This lid covers the hand opening in the sloping front of a robot's body and lifts off for service. Positions are angles above the forward horizontal, seen from the wheel axle (z=160), with y across.

- Body skin beneath: radius 500 about the axle, crowned across at 1,050.
- Hand opening: 160 x 250 in plan, centred 305 ahead of the axle. Round it runs a foam seal 10 wide and 8.5 thick.
- Four latches in the body at 23.5 and 57.5 degrees, y=±155. Their ball studs screw into bonding nuts 18 across and 5.9 high, which must not show outside.
- Raised fenders at y=±224. Below, the front panel ends at z=276. Above, a microphone reaches down to z=631, 201 ahead of the axle.
- Rain, sun, -10 to +40 °C; opened by hand.
- Annual need: 200.

The nuts and the seal need height between lid and body, so the middle is raised. Inside about y=±189 its inner face stands 6 above the skin: the 5.9 nuts fit under it, and the foam is squeezed from 8.5 to 6. Outside that, the lid lies on the body, and the step stiffens it.

It is vacuum formed from 3 mm ASA, which stands sun and rain and takes adhesive for the nuts, so nothing pierces the outer face. The lid repeats the body's arc and crown.

At 444 wide it leaves 2 to each fender. Both ends are curved, 448 apart in the middle and 418 at the sides. The lower end stays 3 to 8 above the front panel, and the upper one about 4 below the microphone. The corners are trimmed flat underneath, so that the lid stands on them while its curved ends are routed.

CAD program (CadQuery, mm):

```python
"""Hood. The origin lies on the wheel axle; z runs out through the lid's middle, 40.5 degrees above the forward horizontal, and x up the slope."""

import math
import cadquery as cq

WALL = 3  # formed covers
BODY_R, CROWN_R, CROWN_ANGLE = 500, 1050, 12  # top of the body, its crown across, and the crown's slope at the fenders
HOOD_S, HOOD_MID, HOOD_EDGE = 222, 224, 209  # half width; half length in the middle and at the edges
HOOD_RISE, HOOD_RISE_S = 6, 189
HOOD_FOOT = 430.5  # its corners are trimmed flat underneath


def sin(a):
    return math.sin(math.radians(a))


def cos(a):
    return math.cos(math.radians(a))


def tan(a):
    return math.tan(math.radians(a))


def crown_line(s, lift=0, angle=CROWN_ANGLE):
    """A point on the tangent at which the crown's arc ends."""
    return s, BODY_R - CROWN_R + (CROWN_R + lift) / cos(angle) - s * tan(angle)


def inset_corner(point, a, b, inset):
    """The corner between edges that slope by a and b, when both are drawn in by inset."""
    reach, middle = inset / cos((a - b) / 2), (a + b) / 2
    return point[0] - reach * sin(middle), point[1] - reach * cos(middle)


def hood_section(inset=0):
    """The body's section under the hood, drawn in by inset: u is y, v the distance from the axle."""
    foot = crown_line(HOOD_RISE_S + 12, WALL)
    raised = crown_line(HOOD_RISE_S, WALL + HOOD_RISE, 10)
    step = math.degrees(math.atan2(raised[1] - foot[1], foot[0] - raised[0]))
    foot = inset_corner(foot, CROWN_ANGLE, step, inset)
    raised = inset_corner(raised, step, 10, inset)
    lift = WALL + HOOD_RISE - inset
    half = [
        (250 - inset, 380 + inset),
        crown_line(250 - inset, WALL - inset),
        foot,
        raised,
        crown_line((CROWN_R + lift) * sin(10), lift, 10),
    ]
    other = [(-u, v) for u, v in half[::-1]]
    section = (
        cq.Workplane("YZ")
        .polyline(half)
        .threePointArc((0, BODY_R + lift), other[0])
        .polyline(other[1:], includeCurrent=True)
        .close()
        .val()
    )
    for corner, r in ((foot, 2 + inset), (raised, 8 - inset)):
        corners = [v for v in section.Vertices() if abs(abs(v.Y) - corner[0]) < 0.01]
        section = section.fillet2D(r, corners)
    return section


def hood_body(inset=0):
    """In the hood's own frame: z through its middle."""
    return (
        cq.Workplane("YZ")
        .newObject([hood_section(inset)])
        .toPending()
        .revolve(66, (0, 0, 0), (1, 0, 0))
        .rotate((0, 0, 0), (0, 1, 0), -33)
    )


hood_outline = (
    cq.Workplane("XY", origin=(0, 0, HOOD_FOOT))
    .moveTo(-HOOD_EDGE, -HOOD_S)
    .lineTo(HOOD_EDGE, -HOOD_S)
    .threePointArc((HOOD_MID, 0), (HOOD_EDGE, HOOD_S))
    .lineTo(-HOOD_EDGE, HOOD_S)
    .threePointArc((-HOOD_MID, 0), (-HOOD_EDGE, -HOOD_S))
    .close()
    .extrude(150)
)

result = hood_body().cut(hood_body(WALL)).intersect(hood_outline)
```
